Please draw the barrel of a small upright oil tank on a pneumatic press; 300 are needed each year.

It stands between two end pieces whose faces are 306 mm apart, with the lower face as datum. Each end piece enters the barrel by 10 mm with a round spigot, 62.96 mm across. The spigot carries a 3 mm O-ring in a groove 58 mm across at its floor, from 3 to 7 mm off the face. The ring must slide in without being cut. One M10 rod through the middle draws the end pieces together onto the barrel.

Inside are 0.55 litres of mineral oil, with air above it that changes between 0 and 7 bar at every stroke. The next barrel's wall passes 39 mm from this one's axis, and the two should not touch.

Pressure hardly matters here: with a 3 mm wall the hoop stress is 0.7 x 63 / (2 x 3) = 7.4 N/mm2. The end faces decide the wall.

Each mouth needs a lead-in for the O-ring. I make it 2 long at 20 degrees, which opens the bore by 0.73 a side. That leaves 2.27 mm of flat end for the clamp to bear on; a 1.5 wall would leave less than 0.8. The lead-in ends before the O-ring's place, so the ring seals on the true bore.

The outside is then 69, which stays 4.5 clear of the next barrel.

Drawn 6063-T6 tube is light and near to size. It is turned, faced to 306, and its bore honed to 63 for the rings. Anodising protects it against water that the air brings in.

The part in build123d (millimetres):

```python
"""Reservoir barrel."""

import math
from build123d import *

TOP_BARREL_L = 306
TANK_BORE = 63
TANK_D = 69
BARREL_LEAD = 2
LEAD_ANGLE = 20


def profile(*points):
    """A half section in (radius, z), to be revolved about Z."""
    with BuildSketch(Plane.XZ) as section:
        Polygon(*points, align=None)
    return section.sketch


def lead_width(length):
    """How much a seal's lead-in of this length opens, a side."""
    return length * math.tan(math.radians(LEAD_ANGLE))


def barrel_inside(inner, length):
    """A barrel's bore in (radius, z), with a lead-in for the seals at each end."""
    r = inner / 2
    mouth = r + lead_width(BARREL_LEAD)
    return [(mouth, 0), (r, BARREL_LEAD), (r, length - BARREL_LEAD), (mouth, length)]


inner = TANK_BORE
outer = TANK_D
length = TOP_BARREL_L

with BuildPart() as tube:
    revolve(profile((outer / 2, 0), (outer / 2, length), *reversed(barrel_inside(inner, length))), Axis.Z)

result = tube.part
```
